Please design the bearing plate for a toy truck's rear hubs. Two stand side by side on each end of the axle, at 8 mm pitch. Take the wheel spindle's axis as datum.

- Spindle: acetal, 8.4 mm, plain, turning at about 60 rpm.
- The final pinion's 4.8 mm cross axle runs parallel, 16 mm above, at up to 190 rpm.
- The beams inboard offer pin holes 24 mm fore and aft at spindle height, and 8 mm fore and aft at heights of 8 and 16 mm. The two plates are pinned to each other 16 mm fore and aft at spindle height, and 8 mm fore and aft at a height of 8 mm. Pin holes are 4.9 mm with counterbores 6.1 x 0.8 mm.
- The truck's weight rests on the top edge, 24 mm fore and aft, through two beams whose undersides lie 4.1 mm above the spindle's axis.

The wheels overhang, so the outer plate's spindle pushes up with as much as 150 N. The inner one sees 135 N downward. Both bearings run dry in household dust. Make 80,000 a year.

An 8.4 mm spindle will not pass through a 7.5 mm wide beam, so the middle swells to a 12 mm boss with a bearing of 8.5 to 8.6 mm. That leaves a bridge 1.7 mm thick above and below the spindle.

With 150 N in the middle and supports 24 mm each side, the moment is 75 × 24 = 1,800 N mm. The two bridges, each 13 mm² and 10.3 mm apart, see about 13 MPa. ABS takes that, and it is stiff enough to hold the gear centres, but it will not last as a bearing. The outer one carries 150 / (8.4 × 7.8) = 2.3 MPa at 0.026 m/s, dry and in dust; plain ABS wears fast under that, and lets the spindle climb towards the pinion. The plate is moulded in PBT instead, which runs well dry against acetal and is at least as strong and stiff as ABS, in a mould cut for PBT's greater shrinkage.

The top edge of a plain 7.5 mm beam would stand 3.75 mm above the spindle's axis, 0.35 mm short of the beams that should rest on it, and the pins would carry the load. So the edge rises by 0.3 mm where those beams cross it, on pads 7.2 mm wide; that leaves 0.05 mm to slide the plate in.

Two uprights and a top bar carry the pinion's bearing 16 mm up in the same piece, so the gears' spacing depends on one mould and not on pinned joints. Nine holes lie on the 8 mm grid: eight for pins and one for that axle.

The plate is 7.8 mm thick, to sit in an 8 mm layer. All holes lie along the pull, so a simple two-plate mould makes it. Recesses core out the thick corners beside the boss.

The model, in build123d:

```python
"""Hub carrier. A beam with a bearing for the hub's spindle, and two studs above it one for the pinion's axle."""

import math
from functools import cache
from build123d import *

PITCH = 8  # one stud; every hole, pin and axle mates with the 8 mm studless building standard
THICK = 7.8  # along a hole
WIDE = 7.5  # across a beam
HOLE = 4.9
COUNTERBORE = 6.1
COUNTERBORE_DEEP = 0.8
DRAFT = 0.6  # degrees
SLOPE = math.tan(math.radians(DRAFT))
HALF = THICK / 2
SHOULDER = HALF - COUNTERBORE_DEEP  # where a pin's lip catches
GEAR_WEB = 1.6
HUB_JOURNAL = 8.4  # acetal; it runs dry in this plate's PBT
CARRIER_BOSS = 12
CARRIER_PAD = (7.2, 4.05)  # wide, and high over the spindle's axis; the beams that rest there lie at 4.1
CARRIER_ARMS = [((-3, 0), (3, 0)), ((-1, 2), (1, 2)), ((-1, 0), (-1, 2)), ((1, 0), (1, 2))]
Z = Vector(0, 0, 1)


def turned(outline):
    """A body of revolution about z from (radius, z) corners."""
    with BuildPart() as body:
        with BuildSketch(Plane.XZ):
            with BuildLine():
                Polyline(outline, close=True)
            make_face()
        revolve(axis=Axis.Z)
    return body.part


def tapered(d, wide_at, narrow_at):
    """A round boss or core with draft, d across at its wide end."""
    return turned([(0, wide_at), (d / 2, wide_at), (d / 2 - SLOPE * abs(wide_at - narrow_at), narrow_at), (0, narrow_at)])


def drafted(sketch, wide_at, *narrow_at):
    """A sketch on z = wide_at, drawn with draft to one or two other heights."""
    with BuildPart() as body:
        for z in narrow_at:
            extrude(Plane.XY.offset(wide_at) * sketch, abs(z - wide_at), dir=Z if z > wide_at else -Z, taper=DRAFT)
    return body.part


@cache
def pin_hole(waist=0):
    """The counterbored hole along z that a pin snaps into."""
    floor = COUNTERBORE / 2 - 0.02
    mouth = floor + 2 * SLOPE * (4 - SHOULDER)
    low, high = (HOLE / 2 + SLOPE * abs(z - waist) for z in (-SHOULDER, SHOULDER))
    return turned([(0, -4), (mouth, -4), (floor, -SHOULDER), (low, -SHOULDER), (HOLE / 2, waist), (high, SHOULDER), (floor, SHOULDER), (mouth, 4), (0, 4)])


def run(start, end):
    """The cells from one end of a straight arm to the other."""
    count = max(abs(end[0] - start[0]), abs(end[1] - start[1]))
    return [(start[0] + (end[0] - start[0]) * k // max(count, 1), start[1] + (end[1] - start[1]) * k // max(count, 1)) for k in range(count + 1)]


def arm_outline(start, end):
    with BuildSketch() as outline:
        middle = Location(((start[0] + end[0]) * PITCH / 2, (start[1] + end[1]) * PITCH / 2), 90 * (start[1] != end[1]))
        with Locations(middle):
            if start == end:
                Circle(WIDE / 2)
            else:
                SlotCenterToCenter(math.dist(start, end) * PITCH, WIDE)
    return outline.sketch


CARRIER_HOLES = sorted({cell for arm in CARRIER_ARMS for cell in run(*arm)} - set(run((-1, 0), (1, 0))))

with BuildPart() as carrier:
    for arm in CARRIER_ARMS:
        add(drafted(arm_outline(*arm), 0, -HALF, HALF))
    with BuildSketch(mode=Mode.PRIVATE) as pad:
        Rectangle(*CARRIER_PAD, align=(Align.CENTER, Align.MIN))
    with GridLocations(6 * PITCH, 1, 2, 1):
        add(drafted(pad.sketch, 0, -HALF, HALF))  # takes the truck's weight
    for way in (-1, 1):
        add(tapered(CARRIER_BOSS, 0, way * HALF))
    with Locations([(x * PITCH, y * PITCH) for x, y in CARRIER_HOLES]):
        add(pin_hole(), mode=Mode.SUBTRACT)
    for way in (-1, 1):
        add(tapered(HUB_JOURNAL + 0.2, way * HALF, 0), mode=Mode.SUBTRACT)
        with GridLocations(2 * PITCH + 1, 1, 2, 1):
            add(tapered(HOLE - 0.3, way * HALF, GEAR_WEB / 2 * way), mode=Mode.SUBTRACT)  # cores out the corners

result = carrier.part
```
